On top of a robot's forearm, air and electrical lines for the gripper come out through a removable panel.

- Seat: a flat machined pad, 80 × 76 mm, with a 60 mm round opening in its middle.
- Fastening threads: four M3 on 64 × 60.
- A sponge ring lies in a 1 mm step round the opening, 68 mm across.
- Fittings: two M10 air unions and one M12 eight-pole socket, each with 9 mm of thread. Their locknuts are 14 mm across flats and up to 3 mm thick, and lie inside the opening.
- Each fitting must take a spanner from outside.
- Hoses are plugged and pulled by hand.
- The panel is in view, and meets dust and splashes.
- 300 arms a year, one panel each.

A flat panel with seven round holes is a laser job. I use 5052-H32, tumbled and painted because it is in view. At 3.04 mm it stays stiff when a hose is pulled, and plate and nut together take about 6 of the 9 mm of thread.

The opening limits the spacing. A locknut is 16.2 mm across its corners. With the fittings at 21 mm pitch, and the two unions 3 mm off the socket's line, the outer corners reach 29.3 mm from the centre, inside the 30 mm radius. Between neighbouring nuts 4.8 mm remains.

The holes are 10.2 mm for the unions and 12.2 mm for the socket. The outline is 76 × 72 mm with 5 mm corners, 1 to 2 mm inside the pad's edge. The screws lie outside the gasket's step, so the plate lands on metal and the step sets the squeeze.

CAD program (CadQuery, mm):

```python
"""Outlet plate."""

import cadquery as cq

CLEAR = {3: 3.4, 4: 4.5, 5: 5.5, 6: 6.6, 8: 9, 10: 11}
UNION_HOLE = 10.2
SOCKET_HOLE = 12.2
OUTLET = (76, 72)
OUTLET_T = 3.04
OUTLET_SCREWS = (64, 60)
OUTLET_PITCH = 21

OUTLET_AIR, OUTLET_SOCKET = [(-OUTLET_PITCH, 3), (0, 3)], [(OUTLET_PITCH, 0)]

plate = (
    cq.Workplane("XY")
    .box(*OUTLET, OUTLET_T, centered=(True, True, False))
    .edges("|Z")
    .fillet(5)
    .faces(">Z")
    .workplane(origin=(0, 0, 0))
    .rect(*OUTLET_SCREWS, forConstruction=True)
    .vertices()
    .hole(CLEAR[3])
    .faces(">Z")
    .workplane(origin=(0, 0, 0))
    .pushPoints(OUTLET_AIR)
    .hole(UNION_HOLE)
    .faces(">Z")
    .workplane(origin=(0, 0, 0))
    .pushPoints(OUTLET_SOCKET)
    .hole(SOCKET_HOLE)
)

result = plate
```
